Design the cap that carries a finger's push from a control panel's face down to a key switch on the board behind it. Each panel has nine, so 18,000 a year.

Heights are from the shoulder of the switch's plunger. Above it stands a square head, 3.8 mm across and 3 mm high, on which the cap is pressed. The shoulder is 6.8 mm in diameter, and the switch case lies 0.8 mm below it. The face sheet has a round 7.5 mm hole; its back is at 14.2 mm and its front, with the film, at 15.95 mm. The stroke is 0.3 mm at 2.6 N.

A cap must not come out through the face if somebody pulls at it. Gloved hands, damp air.

At 18,000 a year a small mould pays, and polycarbonate stands the knocks. Every outside face and the core have 0.5 degree draft, so the cap leaves the tool along its axis.

The stem is about 6.5 mm in diameter in the 7.5 mm hole, so it does not rub. The cap is 18.5 mm high and stands 2.55 mm proud of the film, well over the stroke. Its top edge is rounded by 1 mm.

Up to 13.5 mm the cap is a wider foot, 8.6 mm at the base. Its shoulder cannot pass the hole and meets the sheet after 0.7 mm of lift, while the 3 mm deep socket is still on the head.

The socket is 4.1 mm square, with four ribs that leave 3.72 mm across. They crush by 0.08 mm on the head and take up moulding scatter. A core leaves 1.6 mm of wall at the top and in the stem. The foot is thicker, about 2.5 mm, and any sink there is hidden.

The part in build123d (millimetres):

```python
"""Key cap."""

from build123d import *

KEY_D, KEY_H, KEY_EDGE, DRAFT = 6.8, 18.5, 1, 0.5
KEY_FOOT_D, KEY_FOOT_H, KEY_CORE_D, KEY_WALL = 8.6, 13.5, 3.6, 1.6  # the foot's shoulder traps the cap behind the faceplate
KEY_SOCKET, KEY_RIB, KEY_GRIP = 4.1, 0.8, 0.08  # four crush ribs take up the moulding's scatter
TACT_HEAD = 3.8
TACT_HEAD_H = 3

with BuildPart() as cap:
    for d, h in ((KEY_FOOT_D, KEY_FOOT_H), (KEY_D, KEY_H)):
        with BuildSketch():
            Circle(d / 2)
        extrude(amount=h, taper=DRAFT)
    fillet(cap.edges().sort_by(Axis.Z)[-1], KEY_EDGE)
    with BuildSketch():
        Circle(KEY_CORE_D / 2)
    extrude(amount=KEY_H - KEY_WALL, taper=DRAFT, mode=Mode.SUBTRACT)
    with BuildSketch():  # grips the 3.8 square head of a 12 mm tactile switch
        RectangleRounded(KEY_SOCKET, KEY_SOCKET, 0.3)
        with PolarLocations((TACT_HEAD - KEY_GRIP + KEY_RIB) / 2, 4):
            Rectangle(KEY_RIB, KEY_RIB, mode=Mode.SUBTRACT)
    extrude(amount=TACT_HEAD_H, mode=Mode.SUBTRACT)

result = cap.part
```
